Requirements for the pin on which the front axle of a robotic mower rocks by ±5°:

- It runs through two polymer bushes of 10 mm bore in the axle, each 9 mm long with its flange, their centres 20.1 mm either side of the middle.
- Its ends lie in slots, 10.1 mm wide, in two steel legs 3 mm thick. The legs' outer faces are 56 mm apart.
- It slides down these slots by 5 mm when the nose is lifted, and must not wander out lengthwise.
- The space lengthwise ends 30.5 mm ahead of the middle and 31.5 mm behind it.
- Load: the mower's 12 kg, tripled for knocks, is 350 N.
- It must come out for repair, once the axle and both legs have been taken out of the mower together, and lives in wet clippings.

The yearly number is 30,000.

Half of 350 N acts at each end, 6.4 mm from bush centre to leg centre: 1.1 N·m on a Ø10 section of 98 mm³ is 11 MPa. Soft steel is ample, so C10C wire is cold headed, which wastes almost nothing. Zinc plating, 8 µm, slows rust.

A head Ø14 × 1.8 mm holds one end. At the other a rolled groove, Ø8, takes a 1 mm E-clip that comes off with a screwdriver. The grip is 56.5 mm, so the legs have 0.5 mm of play and the pin slides freely in its slots.

Length is tight, which is why the head is thin and only about 1.5 mm of pin follows the groove. Overall it is 60.9 mm, in a space of 62, and it fits only with its head to the front: the head then ends 29.8 mm ahead of the middle, or 30.3 mm with the play, and the tip 31.1 mm behind it. The other way round, the tip would foul the front end of the space. A small chamfer starts it in the bushes.

CAD program (CadQuery, mm):

```python
"""Pivot pin."""

import cadquery as cq

PIVOT_D = 10
PIVOT_Y = 25
PIVOT_T = 3


def pin_profile(d, grip, groove, clip):
    """A headed pin from the underside of its head, with the groove for an E-clip."""
    head, end = d / 2 + 2, grip + clip + 1.6
    return [
        (0, -1.8),
        (head - 0.4, -1.8),
        (head, -1.4),
        (head, 0),
        (d / 2, 0),
        (d / 2, grip),
        (groove / 2, grip),
        (groove / 2, grip + clip + 0.05),
        (d / 2, grip + clip + 0.05),
        (d / 2, end - 0.5),
        (d / 2 - 0.5, end),
        (0, end),
    ]


PIVOT_PIN = (PIVOT_D, 2 * (PIVOT_Y + PIVOT_T) + 0.5, 8, 1)

result = (
    cq.Workplane("XZ")
    .polyline(pin_profile(*PIVOT_PIN))
    .close()
    .revolve(360, (0, 0, 0), (0, 1, 0))
)
```
